- Closes an opening in the belly of a survey drone and carries its satellite receiver, which has a compass inside.
- Receiver: a puck 50 mm across and 16 high, 48 g, flat underneath. It must lie level over the middle of the opening and look up at the sky through the fuselage. Nothing magnetic may be near it.
- Opening: 80 mm fore and aft, 68 across, corners 12 mm. The belly there rises about 7° toward the tail. A 5 mm ledge lies 1.3 mm inside the outer surface.
- The fuselage offers two M3 threads on the centreline, 34 mm ahead of the middle and 34 mm behind it.
- Load: 4 N from the receiver in a 9 g landing.
- Rain from below, dust, -20 to 45 °C; 60 a year.

The belly slopes and the receiver must not, so the hatch has to make up the angle. A ring grows from its inner face to one level plane. It is about 1 mm high at the back and 8 mm at the front. The puck rests on the ring, and a rim 1 mm high with a 50.4 mm bore centres it. Thin double-sided tape on the ring keeps it from lifting, and its compass from turning.

Printed PA12 gives the curved outside and the sloped ring in one piece, and does not disturb a compass. At 4 N, strength decides nothing. The wall is 1.3 mm, so that it lies flush on the ledge, with a 0.5 mm gap round the edge.

Two 3.4 mm holes take the screws. These are of A4 stainless steel: they stand 9 mm from the puck, where plain steel would disturb the compass, and A2 screws are often slightly magnetic from cold forming. The skin is sloped there too, so each hole has a flat face 8 mm across, 0.6 mm proud of the belly, and the screw head bears squarely. The hatch is printed standing on its rear edge.

The part in build123d (millimetres):

```python
"""Receiver hatch, drawn where it lies in the drone: X forward, Y to the left, Z up. The middle of the opening is at x = -385, y = 0, and the receiver's seat at z = 53."""

import math
from bisect import bisect
from functools import cache
from itertools import accumulate
from build123d import *

GLUE = 0.2  # gap round the receiver
SEAM_GAP = 0.5  # round hatches and covers, and between sintered faces that slide
CLEAR = {2: 2.4, 3: 3.4, 4: 4.5, 5: 5.5}  # clearance holes of metric screws
FUSELAGE = [
    (-1047, 3, 146, 149, 152, 2, 2),
    (-1044, 8, 140, 149, 159, 2, 2),
    (-1034, 13, 135, 150, 165, 2, 2),
    (-1005, 15, 131, 149, 167, 2, 2),
    (-900, 20, 117, 141, 164, 2.1, 2.1),
    (-720, 31, 95, 128, 160, 2.2, 2.2),
    (-560, 48, 72, 114, 157, 2.6, 2.6),
    (-400, 70, 49, 103, 156, 2.9, 2.9),
    (-270, 85, 33, 96, 159, 3.2, 3.1),
    (-170, 93, 24, 94, 164, 3.4, 3.1),
    (-40, 100, 15, 96, 177, 3.6, 3.1),
    (110, 103, 8, 95, 182, 3.6, 3.1),
    (220, 100, 5, 90, 175, 3.4, 3.1),
    (300, 87, 6, 83, 161, 2.8, 2.8),
    (355, 67, 13, 79, 145, 2.5, 2.5),
    (390, 48, 28, 78, 126, 2.2, 2.2),
    (406, 34, 43, 78, 112, 2.1, 2.1),
    (413, 23, 56, 79, 102, 2, 2),
]
SHELL = 1.3
FRONT_SEAM = 72
REAR_SEAM = -450
HATCH_CORNER = 12
GNSS_X, GNSS, GNSS_Z = -385, (50, 16), 53  # the satellite receiver and its compass ride on a hatch of their own, far from the lift current and the radios
GNSS_HATCH, GNSS_SCREWS = [(GNSS_X + x, y) for x, y in ((-40, -34), (40, -34), (40, 34), (-40, 34))], [(GNSS_X + x, 0) for x in (-34, 34)]
UP = (Align.CENTER, Align.CENTER, Align.MIN)
FAIRING = 40  # close rows between two given ones


def rod(d, start, end):
    way = Vector(end) - Vector(start)
    return Solid.make_cylinder(d / 2, way.length, Plane(start, z_dir=way))


def post(d, x, y, z0, z1):
    return rod(d, (x, y, z0), (x, y, z1))


def mix(a, b, t):
    return [p + (q - p) * t for p, q in zip(a, b)]


@cache
def faired(rows):
    """Close rows on curves that pass through the given ones and never overshoot them."""
    steps = [math.hypot(b[0] - a[0], max(abs(q - p) for p, q in zip(a[1:5], b[1:5]))) for a, b in zip(rows, rows[1:])]
    rates = [[(q - p) / h for p, q in zip(a, b)] for a, b, h in zip(rows, rows[1:], steps)]
    slopes = [rates[0], *([2 * p * q / (p + q) if p * q > 0 else 0 for p, q in zip(a, b)] for a, b in zip(rates, rates[1:])), rates[-1]]
    fine = [[(1 + 2 * t) * (1 - t) ** 2 * a + t * (1 - t) ** 2 * h * p + t * t * (3 - 2 * t) * b + t * t * (t - 1) * h * q for a, b, p, q in zip(rows[k], rows[k + 1], slopes[k], slopes[k + 1])]
            for k, h in enumerate(steps) for t in (i / FAIRING for i in range(FAIRING))]
    return [*fine, list(rows[-1])]


def row_at(rows, x, inset=0):
    """The row at x, drawn in by a wall."""
    fine = faired(tuple(rows))
    k = min(max(bisect([r[0] for r in fine], x), 1), len(fine) - 1)
    a, b = fine[k - 1], fine[k]
    row = mix(a, b, (x - a[0]) / (b[0] - a[0]))
    for i, way in ((1, -1), (2, 1), (4, -1)):
        row[i] += way * inset * math.hypot(1, (b[i] - a[i]) / (b[0] - a[0]))
    return row


def arch(half, rise, fullness, count=16):
    """Evenly spaced points over half a superellipse."""
    turns = [k * math.pi / 400 for k in range(401)]
    fine = [(half * math.copysign(abs(math.cos(t)) ** (2 / fullness), math.cos(t)), rise * (math.sin(t) ** (2 / fullness) if 0 < k < 400 else 0)) for k, t in enumerate(turns)]
    run = [0, *accumulate(math.dist(a, b) for a, b in zip(fine, fine[1:]))]
    spots = [(bisect(run, s := run[-1] * k / count) - 1, s) for k in range(1, count)]
    return [fine[0], *(mix(fine[i], fine[i + 1], (s - run[i]) / (run[i + 1] - run[i])) for i, s in spots), fine[-1]], run[-1] / count


def hoop(x, half, low, mid, high, above, below):
    edges = []
    for rise, fullness in ((high - mid, above), (low - mid, below)):
        points, step = arch(half, rise, fullness)
        ways = [Vector(0, 0, way * math.copysign(step, rise)) for way in (1, -1)]
        edges.append(Edge.make_spline([Vector(x, y, mid + z) for y, z in points], ways, parameters=list(range(len(points))), scale=False))
    return Wire(edges)


def hull(rows, x0, x1, inset=0, step=16):
    """The smooth body through the rows from x0 to x1, or the room inside a wall."""
    fine = [row_at(rows, x0 + (x1 - x0) * k / 400, inset) for k in range(401)]
    run = [0, *accumulate(math.hypot(b[0] - a[0], 2 * max(abs(q - p) for p, q in zip(a[1:5], b[1:5]))) for a, b in zip(fine, fine[1:]))]
    count = max(round(run[-1] / step), 2)
    spots = [(bisect(run, s := run[-1] * k / count) - 1, s) for k in range(1, count)]
    places = [x0, *(fine[i][0] + (x1 - x0) / 400 * (s - run[i]) / (run[i + 1] - run[i]) for i, s in spots), x1]
    return Solid.make_loft([hoop(*row_at(rows, x, inset)) for x in places])


def belly(x, y):
    _, half, low, mid, _, _, fullness = row_at(FUSELAGE, x)
    return mid - (mid - low) * (1 - abs(y / half) ** fullness) ** (1 / fullness)


def hatch_prism(corners, grow, z0, z1):
    with BuildPart() as prism:
        with BuildSketch(Plane.XY.offset(z0)) as plan:
            Polygon(*corners, align=None)
            fillet(plan.vertices(), HATCH_CORNER)
            if grow:
                offset(amount=grow)
        extrude(amount=z1 - z0)
    return prism.part


@cache
def centre_hull(inset=0):
    return hull(FUSELAGE, REAR_SEAM + 6 * bool(inset), FRONT_SEAM - 4 * bool(inset), inset, step=50)


def belly_screw_z(x, y):
    return round(belly(x, y) - 0.6, 1)


def washer(bore, d, t):
    with BuildPart() as ring:
        Cylinder(d / 2, t, align=UP)
        Cylinder(bore / 2, t, align=UP, mode=Mode.SUBTRACT)
    return ring.part


with BuildPart() as hatch:
    add(hatch_prism(GNSS_HATCH, -SEAM_GAP, 0, 70))
    add(centre_hull(), mode=Mode.INTERSECT)
    add([post(8, x, y, belly_screw_z(x, y), belly_screw_z(x, y) + 4) for x, y in GNSS_SCREWS])
    add(centre_hull(SHELL).cut(Pos(GNSS_X, 0) * washer(GNSS[0] - 7, GNSS[0] + 3, GNSS_Z + 1)), mode=Mode.SUBTRACT)  # a level seat
    add(post(GNSS[0] + 2 * GLUE, GNSS_X, 0, GNSS_Z, 70), mode=Mode.SUBTRACT)
    add([post(CLEAR[3], x, y, 0, 70) for x, y in GNSS_SCREWS], mode=Mode.SUBTRACT)

result = hatch.part
```
